- Hook on an oven door's latch spindle. A quarter turn draws the door in over its last 6 mm and holds it.
- Datum: the spindle's axis, and the plane of its shoulder, 60 behind the door's face. Directions are as seen from the front, latched.
- The spindle has a 9 mm square, 7.5 long behind the shoulder, then M8 for washer and nut.
- The fixed keeper stands 26 below the axis: a neck of 8 mm, and in front of the datum plane a hexagonal head 15.9 across flats. The hook passes behind the head, and the neck stops it.
- Unlatching swings the hook to the left. A fixed stop then lies 14 above the axis: a 3 mm bar on the door, 20 high, 13 to 16 left of the axis. The hook meets it 18 out from the door's lip.
- The door's toughened glass has an edge 22.5 to the right; from 29 left of the axis outward, a panel lies 10 behind the datum plane.
- Loads: 85 N door pull; 9 N·m from the hand against either stop.
- Warm, wiped with solvents. Build rate: 600 a year.

The outline is flat and only the lead-in slopes, so I laser cut it from 7.94 mm 304 and mill one ramp. The plate is thicker than the spindle's square is long, so the nut clamps it hard against the shoulder.

The throat's floor is 4 left of the axis, where the 8 mm neck stops it. The arm lies between radii of 30.5 and 38, clear of the neck by 0.5, and laps behind the head by 3.4. It ends 20 to the right, 2.5 short of the glass. The ramp falls 6.5 over those 20 mm and draws the door in.

The back edge is straight, 14 from the axis, and lands flat on the unlatching stop. Against the neck, 9 N·m is 346 N. The 10 mm shank sees 346 × 12.6 ÷ 132 mm³ = 33 MPa.

The neck stays on the oven, so with the door open it can't stop the hook: about 5° past latched, the tip of a plain hook strikes the edge of the glass and can shatter it. So the hub has a lug 10 wide that rises to 18 above the axis, its left flank 11.5 left of the axis. Unlatched, the lug points to the right and stays 4.5 short of the glass.

I ask the designer of the door's stop to make it 5 mm thick on the same centre, 12 to 17 left of the axis, and the slots it comes through 2 wider. The lug then meets the stop's side 1.6° past latched, with the tip still 1.6 short of the glass. There 9 N·m is 500 N: the lug's root sees 500 × 10 ÷ 132 mm³ = 38 MPa, and the stop 500 × 18 ÷ 83 mm³ = 108 MPa. Fit the hook only with the 5 mm stop: one of 3 mm would yield, and the tip would reach the glass before the lug reached the stop.

The model, in build123d:

```python
"""Latch cam."""

from build123d import *

T_CAM = 7.94
SPINDLE_SQUARE = 9
CAM_RADIUS = 26
CAM_HUB = 14
CAM_RISE = 6.5
CAM_OUTSIDE, CAM_MOUTH, CAM_THROAT = CAM_RADIUS + 12, 20, CAM_RADIUS + 4.5
KEEPER_NECK = 8
LUG_FLANK, LUG_WIDTH, LUG_TOP = -11.5, 10, 18  # 0.5 from the door's 5 mm stop when latched
CUT = Mode.SUBTRACT


def prism(points, start, end, plane=Plane.XY, mode=Mode.ADD, radius=0):
    with BuildSketch(plane.offset(start)) as outline:
        Polygon(*points, align=None)
        if radius:
            fillet(outline.vertices(), radius)
    extrude(outline.sketch, end - start, dir=plane.z_dir, mode=mode)


def latch_cam_blank():
    """A hook. Its arm passes behind the keeper's head, and the floor of its throat stops on the keeper's neck."""
    floor = -KEEPER_NECK / 2
    with BuildPart() as blank:
        with BuildSketch(mode=Mode.PRIVATE) as throat:
            Circle(CAM_THROAT)
            split(bisect_by=Plane.YZ.offset(floor))
        with BuildSketch() as outline:
            Circle(CAM_OUTSIDE)
            Polygon((-CAM_HUB, 0), (-CAM_HUB, -60), (CAM_MOUTH, -60), (CAM_MOUTH, 0), align=None, mode=Mode.INTERSECT)
            add(throat.sketch, mode=CUT)
            Circle(CAM_HUB)
            fillet(outline.vertices().group_by(Axis.X)[-1], 1.5)
            fillet(outline.vertices().filter_by_position(Axis.X, floor - 0.1, floor + 0.1), 2.5)
            fillet(outline.vertices().sort_by_distance((-CAM_HUB, -CAM_OUTSIDE, 0))[0], 3)
            with Locations((LUG_FLANK, 0)):  # with the door open, this lug meets the door's stop before the tip meets the glass
                Rectangle(LUG_WIDTH, LUG_TOP, align=Align.MIN)
            Rectangle(SPINDLE_SQUARE + 0.1, SPINDLE_SQUARE + 0.1, mode=CUT)
        extrude(outline.sketch, -T_CAM)
    return blank.part


blank = latch_cam_blank()
with BuildPart() as cam:
    add(blank)
    prism([(0, 0), (CAM_MOUTH, 0), (CAM_MOUTH, -CAM_RISE)], CAM_HUB + 1, CAM_OUTSIDE + 1, Plane.XZ, CUT)  # the ramp on the arm draws the door in

result = cam.part
```
